Eight of these screws carry and level the welded bed of a robot track on concrete, so 3,200 are needed a year. Each works in an M36×2 thread through a sleeper 38.1 mm thick, whose underside must be adjustable from 1 to 11 mm above the floor. A lock nut 12 mm high and 76 mm across sits on top of the sleeper, between two upright plates 127 mm apart. An M16 floor anchor must pass down the screw's axis and clamp it with 5 kN, with its nut and washer sunk out of harm's way. The robot adds up to 7.5 kN downward, and the floor bears 30 MPa under a small foot. The fitter turns the screw from above, indoors among grinding dust.

The anchor runs through the middle, so I make the screw hollow with an 18 mm bore. It is turned from C45 and blackened.

After chamfers the foot is a ring from 20 to 32 mm across, 490 mm². With 5 + 7.5 = 12.5 kN on it, the floor sees 25.5 MPa, under the 30 allowed.

The thread is 56 mm long, followed by a 6 mm neck of 32 mm diameter. At the highest setting the nut's top is 61.1 mm above the foot. It still holds 6.9 mm of thread and stays 0.9 mm clear of the head. The neck, 550 mm², lies above the sleeper and carries only the anchor's 5 kN, at 9 MPa.

The head is 56 mm across, with a recess 36 mm wide and 18 mm deep for the anchor's nut and washer. A milled slot, 10 mm wide and 8 mm deep, takes the key. The screw is levelled and locked first, because the anchor then blocks the slot.

The model, in build123d:

```python
"""Levelling screw. Hollow, for an M16 floor anchor."""

from build123d import *

LEVEL_THREAD = 36


def direction(place, x=0, y=0, z=1):
    return list((place * Pos(x, y, z)).position - place.position)


def outline(corners, place=Plane.XY):
    """A polygon; a third number on a corner is its radius."""
    with BuildSketch(place) as sketch:
        Polygon(*[c[:2] for c in corners], align=None)
        for x, y, radius in (c for c in corners if len(c) > 2):
            fillet(sketch.vertices().sort_by_distance((x, y, 0))[0], radius)
    return sketch.sketch


def oblong(x0, x1, y0, y1, *radius):
    return [(x0, y0, *radius), (x1, y0, *radius), (x1, y1, *radius), (x0, y1, *radius)]


def chamfered(profile):
    """The corners of a turned section (radius, z); a third number on a corner is its chamfer."""
    corners = []
    for before, corner, after in zip([profile[-1], *profile], profile, [*profile[1:], profile[0]]):
        here = Vector(corner[:2])
        ends = [here + (Vector(other[:2]) - here).normalized() * corner[2] for other in (before, after)] if len(corner) > 2 else [here]
        corners += [(p.X, p.Y) for p in ends]
    return corners


def spin(profile, place=Location(), mode=Mode.ADD):
    """Revolves a section about the z axis of a place."""
    revolve(outline(chamfered(profile), Plane(place * Plane.XZ.location)), Axis(place), mode=mode)


def slab(corners, z0, z1, place=Location(), mode=Mode.ADD):
    extrude(outline(corners, Plane(place * Pos(0, 0, z0))), z1 - z0, dir=direction(place), mode=mode)


LEVELLER = [(9, 0, 1), (LEVEL_THREAD / 2, 0, 2), (LEVEL_THREAD / 2, 56), (16, 56), (16, 62), (28, 62, 1), (28, 104, 2), (18, 104, 1), (18, 86), (9, 86)]
LEVELLER_SLOT = (10, 8)  # wide, deep

with BuildPart() as screw:
    spin(LEVELLER)
    slab(oblong(-30, 30, -LEVELLER_SLOT[0] / 2, LEVELLER_SLOT[0] / 2), 104 - LEVELLER_SLOT[1], 104, mode=Mode.SUBTRACT)

result = screw.part
```
